Ultrasonic discs throw up drops as well as fog. The fog should climb into a mast above them, and the drops should not. We need the baffle that hangs under the mast.

Zero is the underside of the mast's foot, on the mast's axis.
- Foot: 100 mm across, with a 60 mm bore for the fog and three M4 threads on an 82 mm circle.
- Three spacers, 20 mm long and 8 mm outside, set the baffle's distance.
- The liquid's surface is 110 mm below.
- Four discs, 20 mm across, lie in the liquid with their middles 23, 58, 60 and 80 mm off the mast's axis. The basin's lid covers those outside the opening.
- For cleaning, mast and baffle are pulled up together through a round opening of 96 mm.

The passage for fog must nowhere be smaller than the mast's bore. Loads are splashes and its own weight. It is wet with mild disinfectant all the time. 300 a year.

A flat disc is enough, and its diameter is the main choice. It must pass a 96 mm opening, so I take 94 mm, which leaves 1 mm all round.

The disc then reaches 17 mm beyond the mast's bore. With the 20 mm gap, a drop must fly at least 40° off upright to get from the disc's edge into the bore, and drops thrown straight up hit the plate over the nearest disc, and the basin's lid over the other three. The fog goes round: under the bore's edge it has π × 60 × 20 = 3,770 mm², against 2,830 mm² in the mast.

PP stands the constant wetting. At 3 mm it is stiff enough for splashes and its own 20 grams or so, held at three points. Three 4.5 mm holes on the 82 mm circle take M4 screws through the spacers.

It is laser-cut complete from sheet, with no tool and no second operation.

CAD program (CadQuery, mm):

```python
"""Splash plate. z = 0 is its underside, 23 mm below the underside of the mast's foot; z points up."""

from math import cos, radians, sin
import cadquery as cq

FOOT_PCD = 82
SPLASH = (94, 3)


def bearing(r, angle):
    """The point at radius r, so many degrees round from the front."""
    return r * sin(radians(angle)), -r * cos(radians(angle))


SPLASH_SCREWS = [bearing(FOOT_PCD / 2, 120 * k) for k in range(3)]


def make_splash_plate():
    return (
        cq.Workplane("XY")
        .circle(SPLASH[0] / 2)
        .pushPoints(SPLASH_SCREWS)
        .circle(4.5 / 2)
        .extrude(SPLASH[1])
    )


result = make_splash_plate()
```
